The moving handle of a one-hand pipe cutter. It drives a pawl that pushes the blade. Datum: its hinge axis, x along the handle at rest.

- Hinge: a 5.4 mm pin through body ears 15.3 mm wide, which it straddles.
- A second 5.4 mm pin at (18, −1) carries the pawl, 15.3 mm wide, between the handle's sides. It loads the handle with 3.0 kN.
- 3 mm rivets cross it at (24, 5), beside the pawl, and at (124, 37.5), for a latch that folds inside.
- At rest, its back must lean on a 3 mm wide face near x = 16, y = 10.5 to 16.
- Squeezed by 45°, it lands on a straight body shoulder, whose line falls at 37° to x and passes 19.4 mm from the hinge axis.
- The hand presses 300 N, 115 mm out.
- Outdoor use, gloves; 50,000 a year.

Everything sits between two sides, and the hand wants a smooth back: a channel. I press it from 1.5 mm S355 sheet and paint it. At the pawl pin the two walls bear 3000/(2 × 1.5 × 5.4) = 185 MPa, about half the steel's yield.

It is 19 mm wide outside and 16 mm inside, so ears and pawl have 0.35 mm a side.

At the hinge the walls become flat round cheeks of 17.5 mm radius. The back starts only at x = 16, where its front edge meets the rest face. A small relief behind each cheek lets the bends of the back run out, so that the cheeks stay flat. The bends begin at y = 15 − 3.75 = 11.25, so the relief's floor is at y = 11: with a floor at y = 12.6 they would run 1.35 mm into the edge of the cheeks.

The back has one bend of 80 mm radius and no step, and it brings the tail round to the hand. This bend is the hard part of the pressing. The walls lie on its outside, up to 28 mm from the back, so their free edges would stretch by 28/80 = 35% if the bend alone gave, and S355 breaks at about 20%. The straights beside it take some of that, but how much is open: trial pressings must show whole edges before the tool is made, and if they tear, the bend needs a larger radius. The inside bend radius is 2.25 mm, 1.5 times the sheet.

The 5.5 mm pin holes are made after forming and reamed in line, because both walls must share the load.

CAD program (OpenSCAD, mm):

```openscad
// Lever.

$fn = 96;
eps = 0.01;

SHEET = 1.5;
LEVER_W = 19;
CHEEK_R = 17.5;
BACK_Y = 15;
// the bends of the back run out in the relief behind each flat cheek; its floor lies below their start at y = 11.25
WEB_START = 16;
RELIEF_X = 12;
RELIEF_Y = 11;
RELIEF_R = 1;
LEVER_BEND = 1.5 * SHEET;
LEVER_BACK = [[-25, BACK_Y, 0], [74, BACK_Y, 80], [144, 63, 0]];
LEVER_EDGE = [[64, -12.3, 4], [130, 34, 20], [137.5, 47.5, 3], [126, 46.3, 15], [118, 42.5, 0]];
LEVER_SIDE = [
    [0, -CHEEK_R, 0],
    each LEVER_EDGE,
    [115, 47, 0],
    [WEB_START, 47, 0],
    [WEB_START, RELIEF_Y, RELIEF_R],
    [RELIEF_X, RELIEF_Y, 0],
    [RELIEF_X, 0, 0]
];
PAWL_AT = [18, -1];
CROSS_AT = [24, 5];
LATCH_AT = [124, 37.5];
PIN_HOLE = 5.5;
RIVET_HOLE = 3.1;

function xy(p) = [p[0], p[1]];
function unit(v) = v / norm(v);

// The points of an arc that rounds a corner between two neighbours.
function rounded(before, corner, after, radius) =
    let (
        back = unit(before - corner),
        ahead = unit(after - corner),
        half = acos(back * ahead) / 2,
        centre = corner + unit(back + ahead) * radius / sin(half),
        start = corner + back * radius / tan(half) - centre,
        from = atan2(start[1], start[0]),
        sweep = sign(cross(ahead, back)) * (180 - 2 * half),
        steps = max(4, ceil($fn * abs(sweep) / 360))
    )
    [for (i = [0 : steps])
        let (a = from + sweep * i / steps)
        centre + radius * [cos(a), sin(a)]];

// A closed profile through [x, y, radius] corners; the first corner is sharp.
function outline(corners) =
    let (n = len(corners))
    [for (i = [0 : n - 1])
        each (corners[i][2] == 0
            ? [xy(corners[i])]
            : rounded(xy(corners[i - 1]), xy(corners[i]),
                      xy(corners[(i + 1) % n]), corners[i][2]))];

// Cross-section inside the lever's outer face (inset 0) or inner face (inset SHEET);
// x is the depth below the back.
module section(inset, depth) {
    bend = LEVER_BEND + SHEET - inset;
    half_w = LEVER_W / 2 - inset;
    hull() {
        for (side = [-1, 1])
            translate([inset + bend, side * (half_w - bend)])
                circle(r = bend, $fn = 96);
        translate([depth - 1, -half_w])
            square([1, 2 * half_w]);
    }
}

module sheet_section(depth = 40) {
    translate([LEVER_BACK[1][2], 0])
        difference() {
            section(0, depth);
            section(SHEET, depth + 1);
        }
}

// The bent sheet: two straight runs joined by the arc of the back.
module channel() {
    first = xy(LEVER_BACK[0]);
    corner = xy(LEVER_BACK[1]);
    last = xy(LEVER_BACK[2]);
    radius = LEVER_BACK[1][2];
    rise = atan2(last[1] - corner[1], last[0] - corner[0]);
    reach = radius * tan(rise / 2);
    run_in = norm(corner - first) - reach;
    run_out = norm(last - corner) - reach;

    translate([corner[0] - reach, BACK_Y + radius, 0]) {
        rotate([0, 0, -90]) {
            translate([0, eps, 0])
                rotate([90, 0, 0])
                    linear_extrude(run_in + eps)
                        sheet_section();
            rotate_extrude(angle = rise, $fn = 360)
                sheet_section();
        }
        rotate([0, 0, rise - 90])
            translate([0, run_out, 0])
                rotate([90, 0, 0])
                    linear_extrude(run_out + eps)
                        sheet_section();
    }
}

module lever() {
    difference() {
        union() {
            intersection() {
                channel();
                linear_extrude(2 * LEVER_W, center = true)
                    polygon(outline(LEVER_SIDE));
            }
            for (z = [LEVER_W / 2 - SHEET, -LEVER_W / 2])
                translate([0, 0, z])
                    cylinder(r = CHEEK_R, h = SHEET);
        }
        for (at = [[0, 0], PAWL_AT])
            translate(at)
                cylinder(d = PIN_HOLE, h = 2 * LEVER_W, center = true);
        for (at = [CROSS_AT, LATCH_AT])
            translate(at)
                cylinder(d = RIVET_HOLE, h = 2 * LEVER_W, center = true);
    }
}

lever();
```
